- Gives an M8 thread to thin-walled steel tube in a welded bench press frame.
- Eight per press, 3,200 a year: two take stop screws, two take rubber buffers, four take feet.
- The stop screws and buffers sit in tubes 25 mm deep with 3 mm walls, open to both walls.
- The feet screw into rails 50 mm deep, reached through the lower wall only.
- Buffer and foot studs are 12 mm long and must seat flat on the tube. The stop screws enter about 10 mm.
- Worst load: 650 N pushing along a stop screw, when someone leans on the handle.
- The frame is welded, then powder coated.

One bush has to serve three jobs, so the shallower tube sets its length. At 25 mm it fills that tube from wall to wall and can be welded at both ends. In the deeper rail the same piece is welded to the lower wall only.

It is sawn from 14 mm round bar in S235, which welds readily to the tube. Around an M8 thread that leaves 3 mm of wall. The ends are plain, so the weld can be dressed flush and a foot or buffer seats flat.

The hole is drilled 6.8 mm right through. The thread runs 17 mm deep, 5 mm more than the studs need. Both are cut after welding, so heat cannot distort them. The 650 N load is small for an M8 thread with 10 mm engaged.

The model, in OpenSCAD:

```openscad
// Threaded bush.

$fn = 96;

TUBE_H = 25;
TAP_DRILL = [[3, 2.5], [4, 3.3], [5, 4.2], [6, 5], [8, 6.8], [14, 12]];
INSERT_D = 14;
INSERT_TAP = 17;
eps = 0.01;

module tapped_hole(thread, tapped, drilled) {
    translate([0, 0, -tapped])
        cylinder(d = thread, h = tapped + eps);
    translate([0, 0, -drilled])
        cylinder(d = lookup(thread, TAP_DRILL), h = drilled + eps);
}

module bush() {
    difference() {
        translate([0, 0, -TUBE_H])
            cylinder(d = INSERT_D, h = TUBE_H);
        tapped_hole(8, INSERT_TAP, TUBE_H + eps);
    }
}

bush();
```
